This plate carries a 1.3 kg twin pump and slides by hand on a fixed upright stem, 50 mm wide and 10 mm thick, behind it. Datum: the plate's lower edge, on the stem's centre line (x, z in mm).

- A guide block runs in a stepped slot on the stem's centre line, 12 mm wide and 16 mm at the rear, whose upper end stops it 48.8 mm up. It is held by two M4 screws from the front, at (0, 50.2) and (0, 70.2).
- A 6 mm pin stands 4 mm out of the stem, at (15, 98.5) with the plate at its nominal height. It must stop the plate 2 mm down and allow 48.8 mm up.
- Pump pads in front: M4 screws at (17.7, 11.8), (21.3, 28.4), (−21.0, 9.3), (−26.7, 25.3); 4 mm dowels at (31.3, 27.3), (11.7, 31.5), (−17.7, 29.6), (−36.5, 22.9).
- Lower edge, 7.5 mm behind the front: M4 screws at x = 10, 33, −13, −26.5.
- Left edge, 15 mm behind the front: one M4 at z = 100.5.

Keep it light. 200 a year.

The stem sets the section: a channel 50.1 mm wide and 10 mm deep, so the stem lies flush in it. In front of it stands a 15 mm web, because the pads' M4 holes run 13.8 mm deep to the drill's point and must not break into the channel. The plate is therefore 25 mm thick, milled from 6061 for low mass.

It is 84 mm wide, which leaves 3.5 mm outside the outermost dowel. The length of 120 mm keeps tilt small: 0.1 mm of play over that length is 0.05°. The channel guides only over about the first and last 22 mm and is relieved to 54 mm between, so less length has to be held to size.

A groove 6.5 mm wide and 4.5 mm deep clears the pin, and its upper end lands on it 2 mm down. The guide block's screw heads sink into 8 mm counterbores. Two spare M6 threads lie on the centre line.

CAD program (build123d, mm):

```python
"""Slide plate."""

from math import cos, hypot, radians, sin, tan
from typing import NamedTuple
from build123d import *

PITCH = {2.5: 0.45, 3: 0.5, 4: 0.7, 5: 0.8, 6: 1}  # ISO metric coarse
CLEAR = {2.5: 2.9, 3: 3.4, 4: 4.5, 5: 5.5, 6: 6.6}
POINT = 118  # drill point
BREAK = 0.3
REAM_STOCK, REAM_SHORT = 0.2, 0.6  # a pilot hole is this much narrower and deeper than the reamed seat
DOWEL_D, DOWEL_L = 4, 10  # ISO 2338 m6, pressed half way into the plate
DOWEL_IN = DOWEL_L / 2


class Tap(NamedTuple):
    """A tapped hole: thread, depth of thread, depth of the drill's full diameter, pitch if it is not coarse, and whether its floor is flat."""

    d: float
    depth: float
    drilled: float
    fine: float = 0
    flat: bool = False

    @property
    def pitch(self):
        return self.fine or PITCH[self.d]

    @property
    def core(self):
        return round((self.d - self.pitch) * 20) / 20


class Sunk(NamedTuple):
    """A counterbored hole: clearance, counterbore, and its depth."""

    d: float
    bore: float
    depth: float


def bevelled(corners):
    """The corners of a closed outline (diameter, z, chamfer) as (radius, z), with each chamfer worked out."""
    spots, out = [(c[0] / 2, c[1]) for c in corners], []
    for k, (r, z) in enumerate(spots):
        size = corners[k][2] if len(corners[k]) > 2 else 0
        for r1, z1 in (spots[k - 1], spots[(k + 1) % len(spots)]) if size else ((r, z),):
            share = size / hypot(r1 - r, z1 - z) if size else 0
            out.append((r + (r1 - r) * share, z + (z1 - z) * share))
    return out


def half_section(corners):
    return Face(Wire.make_polygon([(r, 0, z) for r, z in bevelled(corners)]))


def drill_tip(d):
    return d / 2 / tan(radians(POINT / 2))


def tapped(tap):
    core = [(tap.core, -tap.depth), (tap.core, -tap.drilled), (0, -tap.drilled - (0 if tap.flat else drill_tip(tap.core)))]
    return Solid.revolve(half_section([(0, 1), (tap.d, 1), (tap.d, -tap.depth), *core]), 360, Axis.Z)


def reamed(d, depth):
    """The blind H7 seat of a dowel pin, with its lead-in and the end of its pilot hole."""
    pilot, end = d - REAM_STOCK, -depth - REAM_SHORT
    corners = [(0, 1), (d + 2 * BREAK, 1), (d + 2 * BREAK, 0), (d, -BREAK), (d, -depth), (pilot, -depth), (pilot, end), (0, end - drill_tip(pilot))]
    return Solid.revolve(half_section(corners), 360, Axis.Z)


def facing(point, normal):
    """A place on a face, with z pointing out of it."""
    return Location(Plane(point, z_dir=normal))


def across(y):
    """The sketch plane (x, z) at depth y; it extrudes toward the front."""
    return Plane.XZ.offset(-y)


def turned(x, z, angle):
    """The point (x, z) of a frame that leans to the right by the angle."""
    return x * cos(radians(angle)) + z * sin(radians(angle)), z * cos(radians(angle)) - x * sin(radians(angle))


FRONT = (0, -1, 0)
LEFT = (-1, 0, 0)
DOWN = (0, 0, -1)
SIDES = (-1, 1)  # pump A, pump B
V_ANGLE, APEX = 16, -15.5  # lean of each pump, and where their axes meet
SLIDE_ANGLE, SLIDE_X = 3.7, -1.7
END_L = 13
S_END = 31.5
S_HOUSING = S_END + END_L
RECESS_TO = 48.8
SPACER_L = 36
S_SPACER = S_HOUSING + RECESS_TO - SPACER_L
SPACER_HOLES = (13, 30)
SPACER_TAP = Tap(4, 11.6, 12.8)
SPACER_DOWELS = [(-10, 31), (10, 31)]
SLIDE_Z = 41.5
SLIDE_W, SLIDE_L, SLIDE_T, SLIDE_CORNER = 84, 120, 25, 5
STEM_W = 50
REAR_T = 10
STEM_PLAY = 0.1
SLIDE_WEB = SLIDE_T - REAR_T
RELIEF_W, RELIEF_FROM, RELIEF_TO, RELIEF_R = 54, 17, 103, 12
BLOCK_HOLES, BLOCK_SUNK, SPARE_HOLES, SPARE_TAP = (50.2, 70.2), Sunk(CLEAR[4], 8, 4.5), (8.5, 33.7), Tap(6, 8, 10)
SLOT_TO = 160.5
SLIDE_UP, SLIDE_DOWN = SLOT_TO - SLIDE_Z - BLOCK_HOLES[1], 2  # to the end of the stem's slot; to the stop pin
STOP_X, STOP_Z, STOP_D, STOP_L, STOP_IN, STOP_PLAY = 15, 140, 6, 10, 6, 0.5  # ISO 2338 pin in the stem, and its groove in this plate
STOP_GROOVE = (STOP_Z - SLIDE_Z - SLIDE_UP - 1, STOP_Z - SLIDE_Z + SLIDE_DOWN - STOP_PLAY / 2)
STOP_GROOVE_DEPTH = STOP_L - STOP_IN + STOP_PLAY
LOCK_HOLES = (10, 33)
EDGE_Y = 7.5
EDGE_TAP = Tap(4, 9.2, 10.5)
STRIP_HOLES = (-26.5, -13)
SADDLE_Z = 100.5
SADDLE_Y = 15
SADDLE_TAP = Tap(4, 7, 9)


def on_slide(x, z):
    """A point of the twin pump, in the slide's frame."""
    return turned(x - SLIDE_X, z, -SLIDE_ANGLE)


def under_spacers(spots):
    """Points (x, z) of both pump spacers, in the slide plate's frame."""
    places = [on_slide(u, APEX + v) for side in SIDES for u, v in (turned(x, S_SPACER + z, side * V_ANGLE) for x, z in spots)]
    return [(x, z - SLIDE_Z) for x, z in places]


SPACER_SCREWS, SPACER_PINS = under_spacers([(0, z) for z in SPACER_HOLES]), under_spacers(SPACER_DOWELS)

with BuildPart() as plate:
    with BuildSketch(across(SLIDE_T)) as outline:
        Rectangle(SLIDE_W, SLIDE_L, align=(Align.CENTER, Align.MIN))
        chamfer(outline.vertices(), SLIDE_CORNER)
    extrude(amount=SLIDE_T)
    with BuildSketch(across(SLIDE_T)):  # the channel guides at its ends only
        Rectangle(STEM_W + STEM_PLAY, SLIDE_L, align=(Align.CENTER, Align.MIN))
        with Locations((0, (RELIEF_FROM + RELIEF_TO) / 2)):
            RectangleRounded(RELIEF_W, RELIEF_TO - RELIEF_FROM, RELIEF_R)
    extrude(amount=REAR_T, mode=Mode.SUBTRACT)
    with BuildSketch(across(SLIDE_WEB)):  # the groove's upper end lands on the stop pin
        with Locations((STOP_X, sum(STOP_GROOVE) / 2)):
            SlotCenterToCenter(STOP_GROOVE[1] - STOP_GROOVE[0], STOP_D + STOP_PLAY, rotation=90)
    extrude(amount=STOP_GROOVE_DEPTH, mode=Mode.SUBTRACT)
    with Locations(*[facing((0, 0, z), FRONT) for z in BLOCK_HOLES]):
        CounterBoreHole(BLOCK_SUNK.d / 2, BLOCK_SUNK.bore / 2, BLOCK_SUNK.depth, SLIDE_WEB)
    with Locations(*[facing((0, 0, z), FRONT) for z in SPARE_HOLES]):
        add(tapped(SPARE_TAP), mode=Mode.SUBTRACT)
    with Locations(*[facing((x, 0, z), FRONT) for x, z in SPACER_SCREWS]):
        add(tapped(SPACER_TAP), mode=Mode.SUBTRACT)
    with Locations(*[facing((x, 0, z), FRONT) for x, z in SPACER_PINS]):
        add(reamed(DOWEL_D, DOWEL_IN), mode=Mode.SUBTRACT)
    with Locations(*[facing((x, EDGE_Y, 0), DOWN) for x in LOCK_HOLES + STRIP_HOLES]):
        add(tapped(EDGE_TAP), mode=Mode.SUBTRACT)
    with Locations(facing((-SLIDE_W / 2, SADDLE_Y, SADDLE_Z), LEFT)):
        add(tapped(SADDLE_TAP), mode=Mode.SUBTRACT)

result = plate.part
```
